A beach robot's hull has a floor and ends of 3 mm S235, 1,067 mm long and 270 high; this is its right wall, which carries a track unit pulling up to 3.1 kN, 95 mm outside it, and the edge of a sealed deck, in salt spray. From the wall's front edge and underside (back, up) it takes a 76 mm drive spigot at (950, 70) with four M8 on a 102 square; track-frame M8 at 107, 312, 522, 782, all 115 up, and at 232, 392, 612, 822, all 65 up; shelf M5 at 182, 552, 682, 982, 190 up; bracket M6 at 321, 347, 781, 807, 210 up, and at 22, 40, 242 up; and latch M4 at 60, 183 and 197 up. Deck M5 come down 16 outside its face at 32, 162, 300, 432, 564, 696, 828, 942 and 1,047, the floor's front edge is bevelled 39 x 39, and ten are made yearly.

The wall ties a heavy track unit to a light box and has to seal at the top. I cut it from 4 mm S235, which welds easily to the rest of the hull and is coated with it.

The track's pull twists the wall with 3,100 x 0.095 = 295 Nm. The frame screws span 715 mm, so this comes to about 410 N at each end, which M8 screws in 4 mm sheet carry easily.

The top edge is bent outward into a flange that ends 27 mm outside the wall. All nine deck screws then lie outside the hull, and water that gets past one drips outside, not onto the electrics. Standoffs for them and studs for the six M6 are pressed in, so nobody has to reach inside with a spanner.

The spigot hole is 76.4 mm and the M8 holes are 9 mm, so the housing can find its own centre. The latch holes are tapped in the sheet. The lower front corner is cut off to follow the bevel.

CAD program (OpenSCAD, mm):

```openscad
// Right hull side, mirrored from the left one. y runs back and z up, from a point 492 behind the wall's front edge and 130 below its underside; x = 0 is the hull's middle.

$fn = 96;
eps = 0.01;

HULL_X = 215;
SIDE_T = 4;
HULL_IN = HULL_X - SIDE_T;
HULL_FRONT = -492;
HULL_BACK = 575;
HULL_TOP = 400;
FLOOR_Z = 130;                  // underside
CHIN = 39;                      // bevel of the floor's front edge
DECK_X = 242;
STANDOFF_HOLE = 7.1;            // self-clinching M5 standoffs
STUD_HOLE = 6;                  // and M6 studs
MID_Y = 72;                     // the four bracket studs are symmetric about this station
BOLT_Y = [MID_Y - 230, MID_Y + 230];    // middle of each pair of bracket studs; a deck screw stands 34 beyond each
BEARER_FOOT = 34;
DECK_SIDE_SCREWS = [for (y = [-460, -330, -60, MID_Y, 204, 450, 555]) [231, y]];
BEARER_SCREWS = [for (y = [BOLT_Y[0] - BEARER_FOOT, BOLT_Y[1] + BEARER_FOOT]) [231, y]];
BRACKET_SCREWS = [-13, 13];
BRACKET_Z = 340;
EAR_Z = 372;
EAR_SCREWS = [-470, -452];
LATCH_Y = -432;
LATCH_Z = 320;
LATCH_SCREWS = [-7, 7];
SPROCKET = [458, 200];
FRAME_SCREWS = [[-385, 245], [-260, 195], [-180, 245], [-100, 195], [30, 245], [120, 195], [290, 245], [330, 195]];
REDUCER_PITCH = 102;
PLATE_SCREW_Z = 320;
PLATE_SCREWS = [190, 490, -310, 60];

function square_of(pitch, about = [0, 0]) =
    [for (u = [-1, 1], v = [-1, 1]) about + [u, v] * pitch / 2];

function arc(centre, r, from, to, steps = 24) =
    [for (k = [0 : steps])
        let (a = from + (to - from) * k / steps)
        centre + r * [cos(a), sin(a)]];

// The section of the bent sheet; the inner radius is the sheet's thickness.
module section() {
    bend = [HULL_IN + 2 * SIDE_T, HULL_TOP - 2 * SIDE_T];
    polygon(concat(
        [[DECK_X, HULL_TOP]],
        arc(bend, 2 * SIDE_T, 90, 180),
        [[HULL_IN, FLOOR_Z], [HULL_X, FLOOR_Z]],
        arc(bend, SIDE_T, 180, 90),
        [[DECK_X, HULL_TOP - SIDE_T]]
    ));
}

// Places children drawn in (y, z) on the wall's inner face.
module on_wall() {
    translate([HULL_IN, 0, 0]) rotate([90, 0, 90]) children();
}

// Holes square to the XY plane, `reach` to each side of it.
module holes(points, d, reach = 12) {
    for (p = points)
        translate([p[0], p[1], -reach]) cylinder(d = d, h = 2 * reach);
}

module left_hull_side() {
    difference() {
        translate([0, HULL_BACK, 0]) rotate([90, 0, 0])
            linear_extrude(HULL_BACK - HULL_FRONT) section();

        on_wall() {
            translate([0, 0, -eps]) linear_extrude(SIDE_T + 2 * eps)
                polygon([
                    [HULL_FRONT - eps, FLOOR_Z - eps],
                    [HULL_FRONT + CHIN + eps, FLOOR_Z - eps],
                    [HULL_FRONT - eps, FLOOR_Z + CHIN + eps]
                ]);
            holes([SPROCKET], 76.4);
            holes(concat(FRAME_SCREWS, square_of(REDUCER_PITCH, SPROCKET)), 9);
            holes([for (y = PLATE_SCREWS) [y, PLATE_SCREW_Z]], 5.5);
            holes([for (y = BOLT_Y, d = BRACKET_SCREWS) [y + d, BRACKET_Z]], STUD_HOLE);
            holes([for (y = EAR_SCREWS) [y, EAR_Z]], STUD_HOLE);
            holes([for (d = LATCH_SCREWS) [LATCH_Y, LATCH_Z + d]], 4);
        }

        translate([0, 0, HULL_TOP])
            holes(concat(DECK_SIDE_SCREWS, BEARER_SCREWS), STANDOFF_HOLE);
    }
}

mirror([1, 0, 0]) left_hull_side();
```
